On a small air slide, this adjuster sets where the returning tool plate stops, and 20,000 are made a year. It enters an M5 thread in the aluminium body's front face, where a mounting screw's counterbore begins 11.25 mm in; an M5 locknut 3 mm thick and 8 mm across flats lies on that face, and the plate's home position is 7 mm ahead of it. The adjuster carries a plastic tip for good, with a foot 5.4 mm across and 0.6 mm long that tapers to 5 mm at 1.8 mm and a total length of 2.8 mm, of which 1 mm must show; it has to work over 5 mm of adjustment by spanner and take blows of about 440 N, centred 1.1 mm off its axis.

Cold heading suits a small steel screw in these numbers: C10C wire is headed, trimmed to a hexagon, thread-rolled and zinc plated.

The 7 mm gap divides into 3 mm of nut, 3 mm of head and 1 mm of tip. The head is 8 mm across flats like the nut, so one spanner size fits both. The shank is 14 mm long, so 11 mm enters the body, just short of the counterbore, and 6 mm is still engaged after 5 mm of adjustment. A 4 mm relief, 0.8 mm long, lets the nut run up to the head.

The tip's pocket is headed straight, 5.6 mm across and 1.8 mm deep. Its wall is then staked in to 5 mm at the mouth, over the tip's wider foot. Under the pocket, 1.2 mm of steel remains. At 440 N it shears at 29 MPa round the 4 mm neck. The neck itself carries 35 MPa of thrust and 440 × 1.1 / 6.3 = 77 MPa of bending, 112 MPa together.

CAD program (build123d, mm):

```python
"""Stop screw. Z from under the head. Before staking, the tip's pocket is straight and has a raised lip."""

import math
from build123d import *

STOP_THREAD = 5
STOP_AF = 8
STOP_HEAD_H = 3
STOP_SHANK_L = 14  # keeps 6 of thread in the body with the stroke shortened by 5
STOP_RELIEF_D, STOP_RELIEF_W = 4, 0.8  # lets the nut run up to the head
HEX_CHAMFER_ANGLE = 30
TIP_D = 5
TIP_POCKET = 1.8
TIP_FOOT_D = 5.4
TIP_FIT = 0.2  # in the pocket as headed
STAKE_LIP_D = 7.2  # lip on the head that the staking presses flat
HEAD = (Align.CENTER, Align.CENTER, Align.MAX)


def turned(*points):
    """Half section of a round piece through (diameter, z) points, to revolve about Z."""
    with BuildSketch(Plane.XZ) as half:
        with BuildLine():
            Polyline(*[(d / 2, z) for d, z in points], close=True)
        make_face()
    return half.sketch


def band(inner_d, outer_d, z, width):
    """Half section of a plain ring or groove that starts at z."""
    return turned((inner_d, z), (outer_d, z), (outer_d, z + width), (inner_d, z + width))


def rims(part, *circles):
    """The part's circular edges about Z at the given (diameter, z)."""
    return [e for e in part.edges().filter_by(GeomType.CIRCLE)
            if any(abs(2 * e.radius - d) < 1e-4 and abs(e.arc_center.Z - z) < 1e-4 for d, z in circles)]


def hexagon_envelope(height):
    """(diameter, z) points that chamfer the corners of the stop's hexagons on both faces."""
    corners = STOP_AF / math.cos(math.radians(30))
    drop = (corners - STOP_AF) / 2 * math.tan(math.radians(HEX_CHAMFER_ANGLE))
    return [(STOP_AF, 0), (corners, drop), (corners, height - drop), (STOP_AF, height)]


def stake_lip_height():
    """Height of the lip whose metal closes the tip's pocket to a cone."""
    pocket = TIP_FOOT_D + TIP_FIT
    moved = TIP_POCKET * (pocket**2 - (pocket**2 + pocket * TIP_D + TIP_D**2) / 3)
    return round(moved / (STAKE_LIP_D**2 - pocket**2), 2)


staked = True

pocket, floor = TIP_FOOT_D + TIP_FIT, STOP_HEAD_H - TIP_POCKET
with BuildPart() as screw:
    with BuildSketch():
        RegularPolygon(STOP_AF / 2, 6, major_radius=False)
    extrude(amount=STOP_HEAD_H)
    revolve(turned((0, 0), *hexagon_envelope(STOP_HEAD_H), (0, STOP_HEAD_H)), Axis.Z, mode=Mode.INTERSECT)
    Cylinder(STOP_THREAD / 2, STOP_SHANK_L, align=HEAD)
    chamfer(rims(screw, (STOP_THREAD, -STOP_SHANK_L)), STOP_THREAD / 10)
    revolve(band(STOP_RELIEF_D, STOP_AF, -STOP_RELIEF_W, STOP_RELIEF_W), Axis.Z, mode=Mode.SUBTRACT)
    revolve(turned((0, floor), (pocket, floor), (TIP_D if staked else pocket, STOP_HEAD_H), (0, STOP_HEAD_H)), Axis.Z, mode=Mode.SUBTRACT)
    if not staked:
        revolve(band(pocket, STAKE_LIP_D, STOP_HEAD_H, stake_lip_height()), Axis.Z)

result = screw.part
```
